- Holds the two ball bearings (6205, 25 x 52 x 15) of a screw conveyor's drive spindle.
- Datum: the tube's foot, z up the tube, which slopes at 42°, and x square to it, upward.
- Bolts up to an end plate at z = -17 with four M6 x 60 screws on a 76 mm circle, 10 mm of them in the plate. A 51.94 mm register, 4 mm long, goes into the housing.
- Bearings: lower faces at z = -49 and -141. The spindle goes in from above with both bearings on it; a 52 x 2 circlip holds them.
- A support plate with a 94 mm hole surrounds it at z = -66 to -71.
- A belt pulley turns below z = -148. Its 40 mm nose reaches up to the lower bearing.
- Allow 1 kN of belt pull at z = -162.
- Worn seals above may let powder through; it must not reach the bearings. 300 a year.

The spindle arrives with its bearings pressed on, so both outer rings must slide in by hand. One 52 mm H7 bore takes both, eased to 53 between the seats so that the lower ring does not drag. The same bore centres the housing on the register. Face, bore and circlip groove are turned in one chucking, from 304.

The lower bearing rests on a 5 mm shoulder with a 44 mm hole, which clears the pulley's nose. The body ends at z = -146, 2 mm above the pulley.

The upper 50 mm is 90 mm in diameter, to hold the screws. Below that it slims to 64, which leaves 1 mm beside their 10 mm heads. At that step, 1 kN on a 95 mm lever gives about 7 MPa.

A 5 mm hole at z = -26, between seals and bearings, leads out square to the tube through the underside, at -x. Powder that passes the seals falls out there, and shows that they are worn.

The model, in OpenSCAD:

```openscad
// Housing.

$fn = 96;
eps = 0.01;

M6_CLEAR = 6.6;
GASKET_SET = 7;
END_PLATE_T = 10;
HOUSING_BORE = 52.015;
HOUSING_Z = -GASKET_SET - END_PLATE_T;
HOUSING_D = 64;
HOUSING_L = 129;
NECK_D = 90;
NECK_L = 50;
HOUSING_PCD = 76;
SHOULDER_D = 44;
BORE_CHAMFER = 1;
WEEP_D = 5;
WEEP_Z = -26;
LOWER_BEARING_Z = -141;
RELIEF = [[25.5, -50], [26.5, -54], [26.5, -121], [25.5, -125]];  // the bore is eased between the seats
CLIP_Z = -33.7;  // DIN 472, 52 x 2
CLIP_GROOVE_D = 55;
CLIP_GROOVE_W = 2.15;

// A body of revolution about z, from its [radius, z] outline.
module turned(outline) {
    rotate_extrude() polygon(outline);
}

module body() {
    translate([0, 0, HOUSING_Z - NECK_L])
        cylinder(d = NECK_D, h = NECK_L);
    translate([0, 0, HOUSING_Z - HOUSING_L])
        cylinder(d = HOUSING_D, h = HOUSING_L);
}

module bore() {
    translate([0, 0, HOUSING_Z - HOUSING_L - eps])
        cylinder(d = SHOULDER_D, h = HOUSING_L + 2 * eps);
    translate([0, 0, LOWER_BEARING_Z])
        cylinder(d = HOUSING_BORE, h = HOUSING_Z - LOWER_BEARING_Z + eps);
    translate([0, 0, HOUSING_Z - BORE_CHAMFER - eps])
        cylinder(r1 = HOUSING_BORE / 2 - eps,
                 r2 = HOUSING_BORE / 2 + BORE_CHAMFER + eps,
                 h = BORE_CHAMFER + 2 * eps);
}

module bolt_holes() {
    for (a = [45 : 90 : 315])
        rotate([0, 0, a])
            translate([HOUSING_PCD / 2, 0, HOUSING_Z - NECK_L - eps])
                cylinder(d = M6_CLEAR, h = NECK_L + 2 * eps);
}

module clip_groove() {
    translate([0, 0, CLIP_Z])
        cylinder(d = CLIP_GROOVE_D, h = CLIP_GROOVE_W);
}

// powder falls out here when the seals are worn
module weep() {
    translate([0, 0, WEEP_Z])
        rotate([0, -90, 0])
            cylinder(d = WEEP_D, h = NECK_D);
}

module housing() {
    difference() {
        body();
        bore();
        bolt_holes();
        turned(RELIEF);
        clip_groove();
        weep();
    }
}

housing();
```
